The front of a gantry's carriage is open between two side plates, whose outer faces are 440 mm apart, and needs a removable cover against spatter; cables and a battery lie behind it. The datum is the lower front edge of the carriage's 30 mm sole plate. M6 threads sit in the sole's front face, 15 up and 170 each side of the middle. The top plate's upper face is 610 up and starts 484 back, with M6 threads 504 back, again at 170 each side. The side plates' front edges rise upright to 74, then slope to a point 598 up and 472 back. Nothing may hang below the sole, whose underside is 2770 above the floor. One person takes the cover off for service; 40 a year are made.

The cover only keeps spatter off, so thin sheet will do: 2 mm DC01, laser-cut and folded. At about 830 mm developed length and 440 wide it weighs 5.7 kg, which one person can lift away.

It follows the side plates with two bends. An upright strip lies on the sole's face, a long slope rises along the plates' edges, and a 40 mm lip rests on the top plate. Both bends turn the same way with a 2 mm inside radius, so the sheet needs no turning over at the brake. The width equals the carriage's 440, so it covers both side plates' edges.

Four M6 screws hold the cover, two in the strip and two in the lip. All are reached from outside. With round holes throughout, nothing would hold the cover once they are out: its weight lies about 250 mm in front of the top plate, and only a friction of nearly 0.4 would keep the flat lip from sliding off, 2.8 m and more above the floor. So only the lip has round 6.6 mm holes, and the strip has two 6.6 mm slots that are open to the lower edge. The strip's screws are only loosened, and hold the cover until it is lifted 16 mm, past their heads, and taken away. The lower edge stops 4 mm above the sole's underside, so nothing hangs below.

CAD program (build123d, mm):

```python
"""Carriage cover. x runs back, y up and z across from the carriage's middle; the datum, the sole's lower front edge, lies at x = -1380, y = 2770."""

import math
from collections import namedtuple
from build123d import *

def row(pitch, count):
    """Evenly spaced values about zero."""
    return [pitch * (k - (count - 1) / 2) for k in range(count)]


CLEAR = {3: 3.4, 4: 4.5, 5: 5.5, 6: 6.6, 8: 9, 10: 11, 12: 13.5, 16: 17.5, 20: 22}  # ISO 273 clearance holes
BEAM_LOW = 2816
BEAM_T = 12
BEAM_WEB = 450
BEAM_TOP = BEAM_LOW + BEAM_WEB + 2 * BEAM_T
GUIDE_PAD = (60, 20)
CHOCK_T = 3
GUIDE_H = 55
SKIN_T = 2
SKIN_R = 2
CARRIAGE_W = 440
ARM_Z = 2770
SOLE_T = 30
SOLE_FRONT = -1380
SADDLE_Z, SADDLE_T = BEAM_TOP + GUIDE_PAD[1] + GUIDE_H + CHOCK_T, 12
SADDLE_TOP = SADDLE_Z + SADDLE_T
COVER_KNEE, COVER_BROW, COVER_LIP, COVER_SCREW_XS, COVER_SCREW_Y = 2845, -900, -860, row(340, 2), -876
Fold = namedtuple("Fold", "line t r width")
COVER = Fold([(SOLE_FRONT - SKIN_T / 2, ARM_Z + 4), (SOLE_FRONT - SKIN_T / 2, COVER_KNEE), (COVER_BROW, SADDLE_TOP + SKIN_T / 2), (COVER_LIP, SADDLE_TOP + SKIN_T / 2)], SKIN_T, SKIN_R, CARRIAGE_W)
DOWN = (Align.CENTER, Align.CENTER, Align.MAX)
SIDE = Plane.YZ.location


def drill(d, points, depth, on=Location()):
    """Holes that go down from the plane "on" into the piece being built; a hole of a thread's size is tapped."""
    with Locations(*[on * Pos(x, y) for x, y in points]):
        Cylinder(d / 2, depth, align=DOWN, mode=Mode.SUBTRACT)


def bends(line, radius):
    """For each corner of a line: where its arc starts and ends, the arc's centre, and the angle turned (left is positive)."""
    points, out = [Vector(p) for p in line], []
    for a, b, c in zip(points, points[1:], points[2:]):
        into, on = (b - a).normalized(), (c - b).normalized()
        turn = math.atan2(into.cross(on).Z, into.dot(on))
        back = radius * math.tan(abs(turn) / 2)
        out.append((b - into * back, b + on * back, b - into * back + Vector(-into.Y, into.X) * math.copysign(radius, turn), math.degrees(turn)))
    return out


def bent_line(line, radius, shift=0):
    """The edges of a line with rounded corners, moved to its left by shift."""
    def left(a, b):
        return (Vector(b) - Vector(a)).normalized().rotate(Axis.Z, 90) * shift

    edges, here = [], Vector(line[0]) + left(*line[:2])
    for k, (start, end, centre, turn) in enumerate(bends(line, radius)):
        start, end = start + left(*line[k:k + 2]), end + left(*line[k + 1:k + 3])
        if (start - here).length > 1e-4:
            edges.append(Edge.make_line(here, start))
        edges.append(Edge.make_three_point_arc(start, centre + (start - centre).rotate(Axis.Z, turn / 2), end))
        here = end
    return edges + [Edge.make_line(here, Vector(line[-1]) + left(*line[-2:]))]


def band(line, radius, width):
    """A strip of even width along a line with rounded corners."""
    one, other = bent_line(line, radius, width / 2), bent_line(line, radius, -width / 2)
    return Face(Wire([*one, *other, Edge.make_line(one[0] @ 0, other[0] @ 0), Edge.make_line(one[-1] @ 1, other[-1] @ 1)]))


def folded(fold, holes=()):
    """Sheet folded along z. holes: (diameter, points, the plane they are drilled from)."""
    with BuildPart() as part:
        extrude(band(fold.line, fold.r + fold.t / 2, fold.t), amount=fold.width / 2, both=True)
        for d, points, on in holes:
            drill(d, points, fold.t, on)
    return part.part


top = Pos(0, SADDLE_TOP + SKIN_T, 0) * Rot(-90, 0, 0)

with BuildPart() as cover:
    add(folded(COVER, [(CLEAR[6], [(COVER_SCREW_Y, x) for x in COVER_SCREW_XS], top)]))
    # The strip's slots are open to the lower edge: their screws are only loosened, and hold the cover until it is lifted
    with BuildSketch(Plane(Pos(SOLE_FRONT, 0, 0) * SIDE)):
        with Locations(*[(ARM_Z, x) for x in COVER_SCREW_XS]):
            SlotCenterToCenter(SOLE_T, CLEAR[6])
    extrude(amount=-SKIN_T, mode=Mode.SUBTRACT)

result = cover.part
```
